This open case holds one side's gear train in a toy rover, 100,000 a year, in household lint. From the midpoint between the axles (x along, y up, z outward from the inner bushes' flange seats), it takes 8 mm bushes, 4 long with 12 mm flanges, at x = ±60, for axles whose 31.2 mm gears start at z = 10.5; 2 mm steel pins at (-30, 0), (0, 0) and (30, 0) for 31.2 mm gears starting at z = 10.5, and at (8.9, 23.3), (-3.1, 23.3) and (-11.6, 14.8) for 18.7 mm gears starting at 0.8, 4.0 and 7.2; and, from behind at (20.9, 23.3), a 20.1 mm motor with 15.1 mm flats, capped by two 2.6 mm screws 12.4 mm either side. A lid closes it at z = 15.9 with four 2.2 mm screws at (±45, ±12.9), where its sleeves slide over the case's posts and stop on their ends at z = 14.3; the lid also carries the axles' outer bushes and backs the pins' free ends with 0.2 mm of play. Floor bosses meet the case at x = -9 and 52, y = -18.4, z = -7, and chassis ribs near x = ±71, 0.15 mm behind its back, take side blows from the wheels.

All pin centres must come from one piece, so this case alone places the pins; only the axle gears depend on the lid's bushes too. The 1.98 mm seats are 3.3 to 9.6 mm deep and, under a 0.4 mm funnel, grip the 2 mm pins over 2.9 to 9.2 mm. Each seat's boss rises to just under its gear. ABS, injection moulded, holds such positions and takes thread-forming screws.

The floor is 1.8 mm thick. The wall follows the gears and tapers from about 1.8 mm at the floor to 1.3 at the rim, and it clears the large gears by over 1 mm. The back stays flat near x = ±71, where the chassis ribs bear.

Behind the floor a sleeve 14 mm long, shaped to the can, keeps the motor from turning, with a screw boss on each side. An 8 mm hole lets the motor go in with its pinion already fitted. The four lid posts are cored out from behind against sink. Two feet with slotted screw holes stand on the floor bosses. Everything draws along z, even the feet's slots, which are open at their ends.

The model, in CadQuery:

```python
"""Gear case."""

import math
import cadquery as cq

WHEELBASE = 120
THIN = 1.6  # walls of the small mouldings
RIB = 1.1
DRAFT, CASE_DRAFT = 0.6, 1
LEAD_IN = 0.3
COVE = 0.8
ROOT = 0.5
PLAY = 0.2  # of the motor's can in its sleeve
AXLES = (-WHEELBASE / 2, WHEELBASE / 2)
SIDES = (-1, 1)  # either side of the motor, for its cap's screws
PILOT = 2.1
CLEAR = 2.9
BOSS_R = 2.5
SMALL_PILOT = 1.75
SMALL_BOSS_R = 2.2
CORING_R = 1.15
CASE_Y = 44
CASE_FLOOR = 1.8
CASE_TOP = 15.9
CASE_R = 18.6
CASE_LINE = [(-60 - CASE_R, -CASE_R, 18), (60 + CASE_R, -CASE_R, 18), (60 + CASE_R, CASE_R, 18), (37, CASE_R, 3), (37, 36, 8), (-8.5, 36, 12), (-26, CASE_R, 6), (-60 - CASE_R, CASE_R, 18)]  # x, y, radius
MODULE, WHEEL_TEETH, PINION_TEETH, SHIFT = 0.5, 36, 12, 0.3
BIG_MODULE, BIG_TEETH = 0.6, 50
STAGE = 3.2
BIG_Z = 10.5
FIRST_Z = 0.8
END_PLAY = 0.25
PIN_BOSS_R = 2.1
PIN_GRIP = 1.98
FUNNEL = 0.4
CENTRES = MODULE * (WHEEL_TEETH + PINION_TEETH) / 2
OUTPUT_CENTRES = BIG_MODULE * ((BIG_TEETH + PINION_TEETH) / 2 + SHIFT)
LID_SCREWS = [(x, y) for x in (-45, 45) for y in (-12.9, 12.9)]
CASE_FEET, FOOT_Y, FOOT_DROP = (-9, 52), 37, CASE_R - 0.2  # FOOT_DROP: their undersides below the axles
FOOT_W, FOOT_T, FOOT_CHEEK = 8.6, 2, (1.5, 4)
INNER_BUSH = (4, 8, 4, 12, 2)
MOTOR_D = 20.1
MOTOR_FLATS = 15.1
SLEEVE_L = 14
CAP_SCREW = 12.4


def polar(r, degrees, centre=(0, 0)):
    return centre[0] + r * math.cos(math.radians(degrees)), centre[1] + r * math.sin(math.radians(degrees))


def lean(height):
    """How far a drafted face leans over a height."""
    return abs(height) * math.tan(math.radians(DRAFT))


def rod(x, y, z0, z1, d):
    return cq.Solid.makeCylinder(d / 2, abs(z1 - z0), cq.Vector(x, y, min(z0, z1)))


def post(x, y, tip, root, r):
    """A drafted round post, of radius r at its tip."""
    return cq.Solid.makeCone(r + lean(tip - root), r, abs(tip - root), cq.Vector(x, y, root), cq.Vector(0, 0, math.copysign(1, tip - root)))


def pilot(x, y, mouth, end, d):
    """A drafted hole for a thread-forming screw, d across where the screw grips."""
    return post(x, y, end, mouth + math.copysign(0.5, mouth - end), d / 2 - lean(mouth - end) + lean(min(3, abs(mouth - end))))


def lead_in(x, y, z, d, size=LEAD_IN):
    """The chamfer at a hole's mouth, in a face that looks up."""
    return cq.Solid.makeCone(d / 2 + size, d / 2 - 0.1, size + 0.1, cq.Vector(x, y, z), cq.Vector(0, 0, -1))


def outline(corners, z):
    """A closed line through corners (x, y, radius), at height z."""
    face = cq.Face.makeFromWires(cq.Wire.makePolygon([cq.Vector(x, y, z) for x, y, _ in corners], close=True))
    for x, y, r in corners:
        corner = min(face.Vertices(), key=lambda v: (v.Center() - cq.Vector(x, y, z)).Length)
        face = face.fillet2D(r, [corner])
    return cq.Workplane(origin=(0, 0, z)).add(face.outerWire()).toPending()


def rings(part, z):
    """Those full circles that lie flat at that height."""
    return part.edges("%CIRCLE").filter(lambda e: e.IsClosed() and abs(e.Center().z - z) < 0.001)


OUTPUT_AT = polar(OUTPUT_CENTRES, 128)
SECOND_AT = polar(CENTRES, 45, OUTPUT_AT)
FIRST_AT = polar(CENTRES, 0, SECOND_AT)
MOTOR_AT = polar(CENTRES, 0, FIRST_AT)
IDLERS = [(k * WHEELBASE / 4, 0) for k in (-1, 0, 1)]
DRIVE_PINS = [  # place, lower end of the pin, lower face of its gear
    (FIRST_AT, -2.6, FIRST_Z), (SECOND_AT, -0.8, FIRST_Z + STAGE),
    (OUTPUT_AT, 0.8, FIRST_Z + 2 * STAGE), *[(at, 0.8, BIG_Z) for at in IDLERS]]
CAP_SCREWS = [(MOTOR_AT[0] + s * CAP_SCREW, MOTOR_AT[1]) for s in SIDES]
LID_SEAT = CASE_TOP - THIN  # top of the case's screw posts


def tray(corners, bottom, floor, top):
    """A gear case's floor and its drafted wall."""
    inside = outline(corners, top).offset2D(-THIN, "intersection").extrude(floor - top, taper=CASE_DRAFT)
    part = outline(corners, bottom).extrude(top - bottom, taper=CASE_DRAFT).cut(inside)
    return part.edges().filter(lambda e: abs(e.Center().z - floor) < 0.001).fillet(COVE)


def foot(x, y, root, screw, tip):
    """A foot with two cheeks that stands out along -z, with its underside at y and a slot for its screw."""
    def section(grow):
        w, inner = FOOT_W / 2 + grow, FOOT_W / 2 - FOOT_CHEEK[0] - grow
        floor, top = FOOT_T + grow, FOOT_T + FOOT_CHEEK[1] + grow
        half = [(w, -grow), (w, top), (inner, top), (inner, floor)]
        return half + [(-u, v) for u, v in half[::-1]]

    body = (
        cq.Workplane(origin=(x, y, root))
        .polyline(section(lean(screw - root))).close()
        .workplane(offset=tip - root)
        .polyline(section(-lean(tip - screw))).close()
        .loft(ruled=True)
    )
    # the slot widens a little toward its open end
    w, length = CLEAR / 2, 8
    wide = w + lean(length + w)
    slot = (
        cq.Workplane("XZ", origin=(x, y - 1, screw))
        .polyline([(-w, w), (w, w), (wide, -length), (-wide, -length)]).close()
        .extrude(-(FOOT_T + 2))
        .edges("|Y and >Z").fillet(w - 0.05)
    )
    return body.cut(slot)


def can(work, d, flats, grow=0.0):
    """A motor can's section, with its flats toward x."""
    r, a = d / 2 + grow, flats / 2 + grow
    b = math.sqrt(r**2 - a**2)
    return work.moveTo(-a, -b).threePointArc((0, -r), (a, -b)).lineTo(a, b).threePointArc((0, r), (-a, b)).close()


mouth = -CASE_FLOOR - SLEEVE_L
case = tray(CASE_LINE, -CASE_FLOOR, 0, CASE_TOP)

for at, _, low in DRIVE_PINS:
    case = case.union(post(*at, low - END_PLAY / 2, -0.5, PIN_BOSS_R))
for x, y in LID_SCREWS:
    case = case.union(post(x, y, LID_SEAT, -0.5, SMALL_BOSS_R))
case = rings(case, 0).fillet(ROOT)

for x in AXLES:
    case = case.union(post(x, 0, -3, -1, INNER_BUSH[1] / 2 + THIN))
case = rings(case, -CASE_FLOOR).fillet(ROOT)

# sleeve for the motor
sleeve = can(cq.Workplane(origin=(*MOTOR_AT, -CASE_FLOOR)), MOTOR_D, MOTOR_FLATS, THIN).workplane(offset=-SLEEVE_L)
sleeve = can(sleeve, MOTOR_D, MOTOR_FLATS, THIN - lean(SLEEVE_L)).loft(ruled=True)
around_sleeve = cq.selectors.BoxSelector(
    (MOTOR_AT[0] - 12, MOTOR_AT[1] - 12, -CASE_FLOOR - 0.1),
    (MOTOR_AT[0] + 12, MOTOR_AT[1] + 12, -CASE_FLOOR + 0.1),
    boundingbox=True,
)
case = case.union(sleeve).edges(around_sleeve).fillet(ROOT)

for x, y in CAP_SCREWS:
    case = case.union(post(x, y, mouth, -1, BOSS_R))
rib_h = -1 - (mouth + 1)
case = case.union(
    cq.Workplane(origin=(*MOTOR_AT, -1))
    .rect(2 * CAP_SCREW + 2 * lean(rib_h), RIB + 2 * lean(rib_h))
    .extrude(-rib_h, taper=DRAFT)
)
case = case.cut(
    can(cq.Workplane(origin=(*MOTOR_AT, mouth)), MOTOR_D, MOTOR_FLATS, PLAY / 2 + lean(SLEEVE_L))
    .extrude(SLEEVE_L, taper=DRAFT)
)
case = case.faces(cq.selectors.NearestToPointSelector((*MOTOR_AT, -CASE_FLOOR))).edges().fillet(ROOT)

for x in CASE_FEET:
    case = case.union(foot(x, -FOOT_DROP, -1, FOOT_Y - CASE_Y, FOOT_Y - CASE_Y - 3.5))

# a gear pin's straight blind hole, with a funnel at its mouth
for at, end, low in DRIVE_PINS:
    seat = low - END_PLAY / 2
    case = case.cut(rod(*at, seat, end, PIN_GRIP)).cut(lead_in(*at, seat, PIN_GRIP, FUNNEL))

for x in AXLES:
    case = case.cut(rod(x, 0, -4, 1, INNER_BUSH[1] - 0.04)).cut(lead_in(x, 0, 0, INNER_BUSH[1]))

# the case's screw posts are cored out from behind
for x, y in LID_SCREWS:
    case = case.cut(pilot(x, y, LID_SEAT, LID_SEAT - 8.6, SMALL_PILOT))
    case = case.cut(post(x, y, LID_SEAT - 10.2, -CASE_FLOOR - 1, CORING_R))

for (x, y), end in zip(CAP_SCREWS, (DRIVE_PINS[0][1] - THIN, -CASE_FLOOR - 0.4)):
    case = case.cut(pilot(x, y, mouth, end, PILOT))
case = case.cut(rod(*MOTOR_AT, -3, 1, 8))  # the pinion passes

result = case
```
